Grippers for a tonne bolt to this part, at the very end of a robot. Zero is the front face of the last reducer's carrier; angles are seen from the tool.

- Carrier: 200 mm outside over its first 10 mm; its case begins 13 mm behind zero. Fifteen M12 threads on a 76 mm radius, in groups of five at 17° steps centred on 30°, 150° and 270°. Its open bore leads to grease.
- Tool: face at 37 mm, to ISO 9409-1-200, with twelve M16 on 200 mm, 125 mm pilot and 12 mm pin at 90°.
- A zeroing gauge's pin points at the rim at 0°, 14 mm ahead of zero, and needs a notch in a 250 mm cylinder.

A 60 × 8 mm sealing cap is in our stock. The load brings 9.8 kN and 6 kNm of bending, and the drive 9 kNm of torque at peak. Tools are changed often. Yearly need: 150.

All torque passes by friction under fifteen M12: 15 × 65 kN × 0.15 × 0.076 m = 11 kNm against 9. Screws that tight, and threads that take new tools for years, call for 42CrMo4. The part is round, so I turn it and drill the patterns.

It is a disc of 250 × 43 mm. A lip 6 mm deep reaches over the carrier and centres on its 200 mm outside. The carrier's screws sit in counterbores 13 mm deep, below the tool's face. They end at 86 mm radius and the M16 threads begin at 92, so the two patterns don't meet. The M16 threads are 24 mm deep and blind.

The middle is bored 60 mm for the sealing cap, which shuts in the grease 2 mm behind the floor of the 125 mm pilot. A small V in the rim takes the gauge's pin.

The part in CadQuery (millimetres):

```python
"""Tool flange: z = 0 is the rear end of its lip, 6 mm behind the carrier's front face, and z runs toward the tool."""

import math
import cadquery as cq

HAND = 372
PITCH = {16: 2}  # ISO 261: coarse
CLEARANCE = {12: 13.5}  # ISO 273 medium


def polar(radius, angle, centre=(0, 0)):
    return centre[0] + radius * math.cos(math.radians(angle)), centre[1] + radius * math.sin(math.radians(angle))


def circle_of(diameter, count, first=None):
    """A bolt circle; it straddles the +x axis unless the first angle is given."""
    return [polar(diameter / 2, (180 / count if first is None else first) + k * 360 / count) for k in range(count)]


POSTS = (30, 150, 270)  # a reducer's carrier has three posts


def groups(rows):
    """Three groups of screws, one on each post; rows: (radius, count, degrees apart)."""
    return [polar(radius, post + (k - (count - 1) / 2) * step) for post in POSTS for radius, count, step in rows for k in range(count)]


def hole_cutters(plane, spots, d, depth, tapped=False):
    r = d / 2
    profile = [(0, 0), (r, 0), (r, -depth)]
    if tapped:
        core, end = r - PITCH[d] / 2, depth + 3 * PITCH[d]
        profile += [(core, -depth), (core, -end), (0, -end - 0.6 * core)]
    else:
        profile.append((0, -depth - 0.6 * r))
    cutter = cq.Workplane("XZ").polyline(profile).close().revolve(360, (0, 0, 0), (0, 1, 0)).val()
    return plane.pushPoints(spots).eachpoint(lambda spot: cutter.moved(spot), useLocalCoordinates=True)


A6_NOSE = 200
A6_ROWS = ((76, 5, 17),)
A6_OUTPUT = 335

FLANGE_LIP = 6
TOOL_FACE = HAND - A6_OUTPUT + FLANGE_LIP
TOOL_RADIUS, TOOL_NOTCH = 125, 20
END_CAP = (60, 8)
EDGE = 1.5

# pilot, bolt circle and pin hole of ISO 9409-1-200, with twelve M16
tool_flange = (
    cq.Workplane("XY")
    .circle(TOOL_RADIUS)
    .extrude(TOOL_FACE)
    .faces(">Z")
    .workplane(origin=(0, 0, TOOL_FACE))
    .cboreHole(END_CAP[0], 125, END_CAP[1])
    .cut(cq.Workplane("XY").circle(A6_NOSE / 2).extrude(FLANGE_LIP))
)
tool_flange = tool_flange.faces("<Z or >Z").edges().chamfer(EDGE)
tool_flange = tool_flange.edges(cq.selectors.RadiusNthSelector(0)).chamfer(EDGE)

# counterbores
tool_flange = (
    tool_flange.faces(">Z")
    .workplane(origin=(0, 0, TOOL_FACE))
    .pushPoints(groups(A6_ROWS))
    .cboreHole(CLEARANCE[12], 20, 13)
)

face = cq.Workplane("XY", origin=(0, 0, TOOL_FACE))
# The V that a gauge cartridge's pin drops into
notch = hole_cutters(cq.Workplane("YZ", origin=(TOOL_RADIUS + 1, 0, TOOL_NOTCH)), [(0, 0)], 6, 2)

result = (
    tool_flange
    .cut(hole_cutters(face, circle_of(200, 12), 16, 24, tapped=True))
    .cut(hole_cutters(face, [(0, 100)], 12, 18))
    .cut(notch)
)
```
